At the end of a palletizing robot's upper arm, one piece must turn the load path 90°, from the arm's tube to the elbow drive. Datum: the elbow axis and the fitting's mouth, which runs 1 mm from the turning forearm. The drive's output flange, Ø155.9 mm, enters 22 deep and bottoms. It has M6 threads for radial countersunk screws 12 from the mouth, every 30° from 45 to 315° off the arm's direction, and Ø8 pin holes at 60, 120, 240 and 300°. The arm's axis crosses 91 behind the mouth. Its collar seats 97 from the elbow axis: Ø168 face, Ø129.9 pilot 4 long, twelve M6 × 25 screws on Ø150 that reach 12 in, and a 6 mm dowel on that circle. Peak torque is 800 N m. Three 5 mm wires turn the corner inside. Dusty hall; 300 a year.

Two machined seats at right angles, joined by a hollow corner for the wires, suit a casting. At 300 a year I choose sand-cast A356-T6 over one core, milled from its two open ends and powder coated.

The body is a Ø184 barrel with a rounded closed end and 6 mm walls. Round the Ø156 socket the wall grows to 14, because the torque enters there. Four pins at 78 mm radius take 800 / 0.078 / 4 = 2,560 N each, 23 MPa on an 8 × 14 mm bearing area. Behind the socket a 3 mm shoulder stops the flange. Ten countersunk holes hold it. None lies within 45° of the arm's direction, which keeps them clear of the neck. The coiled pins are open down the middle, so their bores get sealant against the dust, as do the socket and the collar's face.

The neck ends in a Ø168 face with a Ø130 bore, 5 deep. It stays thick for about 24 mm behind that face, enough for M6 threads 13.5 deep. Were the outside corner between neck and barrel sharp, the sand casting could tear there as it cools, so a 3 mm radius runs all along it. It fits even on the mouth's side, where the neck's face stands only 5 mm proud of the barrel.

The part in CadQuery (millimetres):

```python
"""Elbow fitting. z is the elbow axis: the mouth lies at z = 31, the closed end beyond it, and the arm's axis runs along +x at z = 122."""

import cadquery as cq

JOINT_GAP = 1  # between two links that turn on each other
MOUTH_LEAD = 0.8  # chamfer on milled bores and spigots
STOCK = 2.5  # left on the castings' machined faces
PITCH = {3: 0.5, 4: 0.7, 5: 0.8, 6: 1, 8: 1.25, 10: 1.5, 12: 1.75, 16: 2}
CLEAR = {3: 3.4, 4: 4.5, 5: 5.5, 6: 6.6, 8: 9, 10: 11, 12: 13.5}
SUNK_HEAD = 2.24  # ISO 10642 head, in screw diameters
SUNK = 0.4  # countersunk heads lie this far under a round face

WALL = 6  # of the cast housing
SOCKET = 22  # how deep the output flange enters the next link
LOCK_AT = 12  # radial screws from that link's face
LOCK_SCREW = 6
SHEAR_D = 8  # radial coiled spring pins between those screws
OUT = 30  # output face, level with the housing's mouth
RUNNER = 156  # output flange, where the seal runs

COLLAR_D, COLLAR_PCD, COLLAR_SCREWS, COLLAR_PILOT = 168, 150, 12, 130
COLLAR_SCREW = 6
COLLAR_STEP = 4
COLLAR_THREAD = 13.5
COLLAR_PIN = (0, COLLAR_PCD / 2)
FITTING_R, FITTING_AT, FITTING_FACE, FITTING_END, FITTING_ROUND = 92, 91, 97, 95, 70  # the upper arm's elbow end
FITTING_BLEND = 3  # radius outside, where the neck meets the barrel: a sharp corner can tear as the casting cools
LOCK_ANGLES = tuple(range(45, 316, 30))  # radial screws
SHEAR_ANGLES = (60, 120, 240, 300)  # radial pins, which carry the torque and give where two holes are out of line
DOWEL = 6
DOWEL_DEPTH = 9
FITTING_MOUTH = OUT + JOINT_GAP
FITTING_Z = FITTING_MOUTH + FITTING_AT


def drill_depth(size, thread):
    return thread + 1.7 * PITCH[size]


def sunk_d(size):
    return SUNK_HEAD * size + 2 * SUNK


def turn_neck(points):
    """Revolves (radius, x) about the neck's axis."""
    plane = cq.Plane(origin=(0, 0, FITTING_Z), xDir=(0, 0, -1), normal=(0, -1, 0))
    return cq.Workplane(plane).polyline(points).close().revolve(360, (0, 0, 0), (0, 1, 0))


def fitting_skin():
    end = FITTING_Z + FITTING_END
    barrel = (
        cq.Workplane("XZ")
        .moveTo(0, FITTING_MOUTH)
        .lineTo(FITTING_R, FITTING_MOUTH)
        .lineTo(FITTING_R, end - FITTING_ROUND)
        .tangentArcPoint((-FITTING_ROUND, FITTING_ROUND))
        .lineTo(0, end)
        .close()
        .revolve(360, (0, 0, 0), (0, 1, 0))
    )
    neck = turn_neck([(0, 5), (COLLAR_D / 2 + 4, 5), (COLLAR_D / 2, FITTING_FACE), (0, FITTING_FACE)])
    # The edges where a neck meets its barrel.
    return (
        barrel.union(neck)
        .edges()
        .filter(lambda e: e.geomType() not in ("LINE", "CIRCLE") and e.Center().x > 0.1 * FITTING_R)
        .fillet(FITTING_BLEND)
    )


def fitting_room():
    inner, end, throat, over = FITTING_R - WALL, FITTING_Z + FITTING_END - WALL, RUNNER / 2 - STOCK - 0.5, 2 * STOCK
    ring, flange = FITTING_MOUTH + SOCKET + 4, FITTING_FACE - 18
    pilot = COLLAR_PILOT / 2 - STOCK - 0.5
    profile = (
        cq.Sketch()
        .polygon([
            (0, FITTING_MOUTH - over),
            (throat, FITTING_MOUTH - over),
            (throat, ring),
            (inner, ring + 16),
            (inner, end),
            (0, end),
            (0, FITTING_MOUTH - over),
        ])
        .vertices(cq.selectors.NearestToPointSelector((inner, ring + 16, 0)))
        .fillet(10)
        .reset()
        .vertices(cq.selectors.NearestToPointSelector((inner, end, 0)))
        .fillet(FITTING_ROUND - WALL)
        .reset()
    )
    barrel = cq.Workplane("XZ").placeSketch(profile).revolve(360, (0, 0, 0), (0, 1, 0))
    neck = turn_neck([
        (0, 10),
        (COLLAR_D / 2 - 4, 10),
        (COLLAR_D / 2 - 6, flange - 30),
        (pilot, flange - 6),
        (pilot, FITTING_FACE + over),
        (0, FITTING_FACE + over),
    ])
    return barrel.union(neck)


fitting = fitting_skin().cut(fitting_room())

# Seat of the output flange
bore = RUNNER / 2
seat = (
    cq.Workplane("XZ")
    .polyline([
        (0, FITTING_MOUTH),
        (bore + MOUTH_LEAD, FITTING_MOUTH),
        (bore, FITTING_MOUTH + MOUTH_LEAD),
        (bore, FITTING_MOUTH + SOCKET),
        (0, FITTING_MOUTH + SOCKET),
    ])
    .close()
    .revolve(360, (0, 0, 0), (0, 1, 0))
)
fitting = fitting.cut(seat)

# Clearance holes for the radial ISO 10642 screws
lock_z = FITTING_MOUTH + LOCK_AT
clear_r, sunk_r = CLEAR[LOCK_SCREW] / 2, sunk_d(LOCK_SCREW) / 2
lock = (
    cq.Workplane("XZ", origin=(0, 0, lock_z))
    .polyline([
        (bore - 1, 0),
        (bore - 1, clear_r),
        (FITTING_R - (sunk_r - clear_r), clear_r),
        (FITTING_R + 1, sunk_r + 1),
        (FITTING_R + 1, 0),
    ])
    .close()
    .revolve(360, (0, 0, 0), (1, 0, 0))
)
for angle in LOCK_ANGLES:
    fitting = fitting.cut(lock.rotate((0, 0, 0), (0, 0, 1), angle))

# Holes for the radial pins
shear = cq.Workplane("YZ", origin=(bore - 1, 0, lock_z)).circle(SHEAR_D / 2).extrude(FITTING_R - bore + 2)
for angle in SHEAR_ANGLES:
    fitting = fitting.cut(shear.rotate((0, 0, 0), (0, 0, 1), angle))

# Collar seat: pilot bore, blind threads with their tap drill's run-on, and the dowel's hole
pilot_r, pilot_floor = COLLAR_PILOT / 2, FITTING_FACE - COLLAR_STEP - 1
fitting = fitting.cut(turn_neck([
    (0, FITTING_FACE),
    (pilot_r + MOUTH_LEAD, FITTING_FACE),
    (pilot_r, FITTING_FACE - MOUTH_LEAD),
    (pilot_r, pilot_floor),
    (0, pilot_floor),
]))

# Square to the neck's axis; its x runs along the barrel.
neck_plane = cq.Plane(origin=(FITTING_FACE, 0, FITTING_Z), xDir=(0, 0, 1), normal=(1, 0, 0))
collar_screws = cq.Workplane(neck_plane).polarArray(COLLAR_PCD / 2, 15, 360, COLLAR_SCREWS)
threads = collar_screws.circle(COLLAR_SCREW / 2).extrude(-COLLAR_THREAD)
drills = (
    cq.Workplane(neck_plane)
    .polarArray(COLLAR_PCD / 2, 15, 360, COLLAR_SCREWS)
    .circle((COLLAR_SCREW - PITCH[COLLAR_SCREW]) / 2)
    .extrude(-drill_depth(COLLAR_SCREW, COLLAR_THREAD))
)
dowel = cq.Workplane(neck_plane).pushPoints([COLLAR_PIN]).circle(DOWEL / 2).extrude(-DOWEL_DEPTH)
fitting = fitting.cut(threads).cut(drills).cut(dowel)

result = fitting
```
